One sliding pin drives both wings of a small flapping aircraft. It moves 19.6 mm up and down, 15 times a second, reaching 0.95 m/s.

Datum: front face of the rear guide plate; distances run forward.

- **Rear guide:** 1.5 mm hard-anodised aluminium with an upright slot 2.0 mm wide. The slot's end centres lie 1.3 mm beyond the stroke.
- **Front guide:** a 1 mm plate, rear face at 18.9 mm, also with a 2.0 mm slot.
- **Connecting rod:** bore 2.0 mm, from 11.55 to 14.05 mm.
- **Wing levers:** 2.0 mm slots, from 8.95 to 11.15 mm and from 14.45 to 16.65 mm.

The rod pushes with up to 28 N, shared by the levers, and leans up to 12.6°. The pin must neither turn nor drift out of its guides. It is assembled through the rear slot from the front. There is little grease and no cover. We use 10 a year.

Wear governs here, since bending is mild: 14 N × 2.75 mm gives 53 MPa, and the side thrust raises it to about 65 MPa. I use 420 stainless, turned, milled, hardened, then ground where it slides. The pin is 1.95 mm across, for 0.05 mm of play in every slot and bore, and ends 0.5 mm beyond the front plate so that it always spans the guide.

In the rear slot a round pin would touch along a line and could turn. There the slider has a tongue with two flats, 1.95 mm apart and about 1.6 mm high, which spreads its share of the rod's side thrust, at most 28 × tan 12.6° = 6.3 N in all. The rod works nearer the front guide, 13.55 mm along the 20.15 mm between the guides' middles, so the tongue takes only a third of that thrust, 2.1 N. The other 4.2 N falls on the round pin in the front guide, still along a line: look for wear there first. The tongue's corners stay clear of the slot's round ends.

A 4.5 mm flange bears on the front of the plate and an E-clip behind it. The tongue is 1.7 mm long for the 1.5 mm plate, so the slider moves freely but cannot leave.

The part in OpenSCAD (millimetres):

```openscad
// Slider. Its flat tongue rides in the slot of the rear guide, here called the middle plate, between clip and flange; the flange bears at z = 0, and z runs forward. Its pin reaches the front plate's slot.

$fn = 96;
eps = 0.01;

BORE = 2;  // reamed bores and milled slots that run, lightly greased, on a journal
RUNNING_PLAY = 0.05;
JOURNAL = BORE - RUNNING_PLAY;
LEAD_IN = 0.3;
CLIP_GROOVE_D = 1.5;
CLIP_GROOVE_W = 0.45;
CLIP_LAND = 1.1;
FRONT_T = 1;
MIDDLE_T = 1.5;
FRONT_BAY = 18.9;
MIDDLE_X = FRONT_T + FRONT_BAY;
SLIDER_L = MIDDLE_X + 0.5;  // ahead of the middle plate
TONGUE_D = 2.5;  // the tongue's corners stay clear of its slot's round ends
TONGUE_L = MIDDLE_T + 0.2;
SLIDER_FLANGE_D = 4.5;
SLIDER_FLANGE_T = 0.4;

// A turned piece's half section from [diameter, z] points, to revolve about z.
module half_section(points) {
    polygon([for (p = points) [p[0] / 2, p[1]]]);
}

// Section points of a journal's lower end, up to the groove's upper face at z, where its E-clip bears.
function clipped_end(z, d = JOURNAL) =
    let (groove = z - CLIP_GROOVE_W, end = groove - CLIP_LAND)
    [[0, end], [d - 2 * LEAD_IN, end], [d, end + LEAD_IN], [d, groove], [CLIP_GROOVE_D, groove], [CLIP_GROOVE_D, z]];

module slider() {
    difference() {
        rotate_extrude()
            half_section(concat(clipped_end(-TONGUE_L), [
                [TONGUE_D, -TONGUE_L], [TONGUE_D, 0],
                [SLIDER_FLANGE_D, 0], [SLIDER_FLANGE_D, SLIDER_FLANGE_T],
                [JOURNAL, SLIDER_FLANGE_T], [JOURNAL, SLIDER_L - LEAD_IN],
                [JOURNAL - 2 * LEAD_IN, SLIDER_L], [0, SLIDER_L]
            ]));

        // flats of the tongue, from the flange down into the clip groove
        for (way = [-1, 1])
            mirror([0, 0, 1])
                linear_extrude(TONGUE_L + eps)
                    translate([way * (JOURNAL + TONGUE_D) / 2, 0])
                        square(TONGUE_D, center = true);
    }
}

slider();
```
